One press on the roof of a toy quadcopter starts it or stops its motors. This part carries the finger's push to a switch on the board below. Heights are in mm above the ground, and everything is centred on the switch.

- Switch: plunger top at 27.6, 2 mm across, travel 0.25, force 3.4 N.
- Roof: a round hole of 11.6, outer face at 30.8 at its highest. Round the hole the outer face is sunk to a flat ring at 30.35, 12.6 across. The roof's flat inner seat round the hole is at 29.4 and 14.2 across.
- Two ribs under the roof, 2.0 apart, stand 6.9 to 8.5 behind the centre and can stop rotation.
- The part goes in from below before the roof is fitted, and must not fall out upward.
- It must not hold the switch down when nobody touches it.
- The finger should find it without looking.
- Yearly need: 60,000.

The button has to be captive, free to move 0.25 mm and unable to turn. A 13.4 mm flange under the 11.6 mm hole keeps it in, with 0.9 mm of overlap all round. The flange's top is at 29.2, so it has 0.2 mm of play below the roof's seat and never preloads the switch.

The visible disc is 11.2 mm across, which leaves 0.2 mm round it. It ends 0.1 mm below the roof's highest line and about 0.3 mm above the sunk ring round it, and a shallow dimple 6.5 mm wide tells the finger where it is. A 1.6 mm tab runs between the two ribs.

I mould it in ABS and hollow it from below to walls of about 1 mm, so the face doesn't sink, except perhaps over the stem. A 2 mm stem in the middle comes down to 27.6 and rests on the plunger. It is under 2 mm long, so 3.4 N can't buckle it. But as drawn it is solid and twice as thick as the face it stands on, so a sink mark can show in the middle of the dimple. Before the mould is cut, the stem must become a cross of two 0.6 mm ribs, still 2 mm across. The gate sits at the tab, out of sight.

The part in build123d (millimetres):

```python
"""Power button."""

from build123d import *

WALL = 1.0
BOTTOM = (Align.CENTER, Align.CENTER, Align.MIN)
HALF_W, CREASE_X, NOSE_Y, TAIL_Y, TOP_Z, CROWN = 18.3, 14.5, -34, 41, 30.8, 1.4
BELLY_Z = 5.0
BELLY_CROWN = 0.8
CHIN_Z = 8.2
OUTLINES = [  # x, nose, tail, top, belly, chin, nose radius, tail radius, droop of the top's ends
    (0, NOSE_Y, TAIL_Y, TOP_Z, BELLY_Z, CHIN_Z, 4.8, 1.6, 0.4),
    (CREASE_X, NOSE_Y + CROWN, TAIL_Y - CROWN, TOP_Z - CROWN, BELLY_Z + BELLY_CROWN, CHIN_Z + CROWN, 4.2, 1.6, 0.4),
    (16.8, -30.1, 37.4, 28.0, 8.4, 10.9, 3.0, 1.6, 0.3),
    (HALF_W, -27.2, 34.6, 26.0, 11.2, 11.5, 1.5, 1.5, 0.1),
]
SEAM_Z = 25.3
BUTTON_Y = 11.8
BUTTON_D = 11.2
HALO_DEPTH = 0.15
DIMPLE_D = 6.5
FLANGE_TOP = 29.2
FLANGE_D = 13.4
STEM_D = 2.0
TAB_W = 1.6
TAB_R = 8.0
BOARD_T = 0.8
FLIGHT_Z = SEAM_Z
SWITCH_H = 1.5
FLIGHT_TOP = FLIGHT_Z + BOARD_T


def roof_z(y):
    """Height of the top on the middle line."""
    droop = OUTLINES[0][-1]
    return TOP_Z - droop * ((y - (NOSE_Y + TAIL_Y) / 2) / (0.44 * (TAIL_Y - NOSE_Y))) ** 2


top, flange_z, stem_z = roof_z(BUTTON_Y) - 0.1, FLANGE_TOP - WALL, FLIGHT_TOP + SWITCH_H
with BuildPart() as button:
    with BuildSketch(Plane.XY.offset(flange_z)):  # flange and the tab that keeps it from turning
        Circle(FLANGE_D / 2)
        Rectangle(TAB_W, TAB_R, align=(Align.CENTER, Align.MIN))
    extrude(amount=WALL)
    with Locations((0, 0, FLANGE_TOP)):
        Cylinder(BUTTON_D / 2, top - FLANGE_TOP, align=BOTTOM)
    fillet(button.edges().sort_by(Axis.Z)[-1], 0.3)
    with Locations((0, 0, top - HALO_DEPTH)):
        Cone(DIMPLE_D / 2 - 0.3, DIMPLE_D / 2, HALO_DEPTH, align=BOTTOM, mode=Mode.SUBTRACT)
    with Locations((0, 0, flange_z)):
        Cylinder(BUTTON_D / 2 - WALL, top - flange_z - WALL - HALO_DEPTH, align=BOTTOM, mode=Mode.SUBTRACT)
    with Locations((0, 0, stem_z)):
        Cylinder(STEM_D / 2, top - stem_z - WALL, align=BOTTOM)

result = button.part
```
